A robot's wheel axle, 17 mm thick, lies in a half-round seat in the underside of an aluminium leg, and a removable part must press it home from below and keep it from turning under 30 N m of motor torque. The axle has a flat underneath, 7 mm below its centre and 26 mm long from the leg's wheel side; the leg's underside is level with the axle's centre, measures 56 mm across the axle by 32 mm along it, and has two M8 threads 19 mm either side of the centre and 5 mm from the middle towards the wheel, each tightened to 15 kN. A cable channel 11 mm wide runs up the leg and opens the seat's crown, from the side away from the wheel to 12 mm short of the wheel side. Nothing may reach more than 20 mm below the axle's centre or stand out past the leg's sides, which a sheet cover encloses; the robot works outdoors, and 800 are made a year.

The flat is 9.6 mm wide, so the clamp force resists turning with a lever of 4.8 mm. Two screws at 15 kN give 30 kN × 4.8 mm = 144 N m, against 30 N m needed.

That force bends the cap. Each screw pulls 14.2 mm outside the flat's edge, on a section 32 mm wide and 9 mm thick, which gives 490 MPa. Aluminium 6061 would yield near 275 MPa, so the cap is 42CrMo4, quenched and tempered. This steel rusts outdoors, so the cap is painted; the channel's floor and the screws' seats are masked and greased instead, as paint there would creep and slacken the clamp.

It is a block of 56 × 32 × 15 mm with a channel 17.4 mm wide, whose floor bears on the flat. Its top stays 1 mm short of the leg, so the screws load the axle and not the leg's face. Counterbores 8 mm deep hide the heads, and the lowest point is 16 mm below the axle's centre. Sawn bar and simple milling suit the shape.

The part in build123d (millimetres):

```python
"""Clamp cap."""

from functools import cache
from build123d import *

CLEAR = {3: 3.4, 4: 4.5, 5: 5.5, 6: 6.6, 8: 8.4}
COUNTERBORE = {4: 8, 6: 11, 8: 14}
LEG_W = 56
LEG_T = 32
LEG_FOOT = 16
CLAMP_X = 19
CLAMP_GAP = 1
CLAMP_Y = 5  # toward the wheel: the screws press where the seat is closed, ahead of the cable's channel
AXLE_D = 17
AXLE_FLAT = 7
UP = (Align.CENTER, Align.CENTER, Align.MIN)
BOTH = (1, -1)


def facing(point, way):
    """A place whose z points that way."""
    return Plane(point, z_dir=way).location


@cache
def make_clamp_cap():
    """Presses on the axle's flat."""
    with BuildPart() as cap:
        with Locations((0, 0, -LEG_FOOT)):
            Box(LEG_W, LEG_T, LEG_FOOT - CLAMP_GAP, align=UP)
        chamfer(cap.edges().filter_by(Axis.Z), 1.5)
        with Locations((0, 0, -AXLE_FLAT)):
            Box(AXLE_D + 0.4, LEG_T, AXLE_FLAT, align=UP, mode=Mode.SUBTRACT)
        with Locations(*[facing((s * CLAMP_X, CLAMP_Y, -LEG_FOOT), (0, 0, -1)) for s in BOTH]):
            CounterBoreHole(CLEAR[8] / 2, COUNTERBORE[8] / 2, 8)
    return cap.part


result = make_clamp_cap()
```
